Ten drawers in a vanity desk's pedestals need a front board, 6,000 a year. A mirror covers the outside; the inside is seen whenever a drawer is open. Heights are from the front's centre, depths from the rear of the mirror's bed.

- The opening is 297 mm wide and fronts repeat every 124.3 mm. Gaps are to be 2 to 3 mm.
- The slides begin at depth 17.5.
- Two drawer sides, 15 thick and 90 high, are centred in height with outer faces 271 apart. Their square ends reach forward to depth 9.
- A 4 mm drawer bottom, its middle 35 below centre, reaches to depth 9.5.
- A knob at the centre takes an M4 x 30 screw from inside, under a 1 mm washer. Outside lie 4.5 mm of glass and bed and a 1 mm washer. The knob is tapped 12 deep.
- The pull is up to 30 N, with 5 kg in the drawer.
- Boards are machined singly, so avoid turning them over.

The pull has to pass from the knob to the drawer sides without loading the glass. The screw's washer therefore bears on the inside of this board, and the sides are glued into housings in it.

MDF 15 mm thick, with melamine on both faces, needs no paint. It leaves 30 - 1 - 15 - 4.5 - 1 = 8.5 mm of screw in the knob. At 292 x 121.8 mm the gaps are 2.5 mm all round.

The housings are 6 deep and 15.3 wide, 0.3 more than the sides. A router leaves round ends, so each housing is 98 long with 4 mm corner radii, and the square 90 mm side seats fully. A 4.3 mm groove between them takes the bottom. The centre hole is 4.5 mm for the M4 screw.

Everything is cut from the rear face in one set-up.

CAD program (FreeCAD, mm):

```python
"""Pedestal drawer front. Its rear face is z = 0 and the mirror's bed meets it at z = -15, so z is the depth less 15; y is the height."""

import FreeCAD as App
import Part
from FreeCAD import Vector

BOARD = 18
THIN = 15
SHEET = 4
CLAD_GLASS = 3
BED = 0.5
CLAD = CLAD_GLASS + BED
GROOVE = 6
FIT = 0.3
CORNER = 4
CLEAR = 4.5
SLIDE_T = 12.7
SLIDE_TABS = 0.3
PED_W = 340
PED_H = 660
GAP = 2.5
STACK = 5
FRAME = BOARD + CLAD
OPEN_W = PED_W - 2 * FRAME
OPEN_H = PED_H - 2 * BOARD
PITCH = (OPEN_H - GAP) / STACK


class Drawer:
    def __init__(self, name, opening, front_h, side_h, lift):
        self.name = name
        self.opening = opening
        self.front_h = front_h
        self.side_h = side_h
        self.lift = lift


TALL = Drawer("Pedestal drawer", OPEN_W, PITCH - GAP, 90, 0)  # box height
BOTTOM_UP = 10  # middle of the bottom above the box's lower edge


def box_width(d):
    return d.opening - 2 * (SLIDE_T + SLIDE_TABS)


def bottom_at(d):
    return BOTTOM_UP - d.side_h / 2


def block(x, y, width, height, depth):
    """Box centred on x, y, going down from the rear face."""
    return Part.makeBox(width, height, depth, Vector(x - width / 2, y - height / 2, -depth))


d = TALL

# housings for the sides
housings = []
for side in (-1, 1):
    housing = block(
        side * (box_width(d) - THIN) / 2, d.lift, THIN + FIT, d.side_h + 2 * CORNER, GROOVE
    )
    upright = [e for e in housing.Edges if e.BoundBox.ZLength > GROOVE / 2]
    housings.append(housing.makeFillet(CORNER, upright))

bottom_groove = block(0, d.lift + bottom_at(d), box_width(d) - THIN, SHEET + FIT, GROOVE)

hole = Part.makeCylinder(CLEAR / 2, THIN + 2, Vector(0, 0, -THIN - 1))

front = block(0, 0, d.opening - 2 * GAP, d.front_h, THIN)
front = front.cut(bottom_groove.multiFuse(housings)).cut(hole).removeSplitter()

result = front
Part.show(result)
```
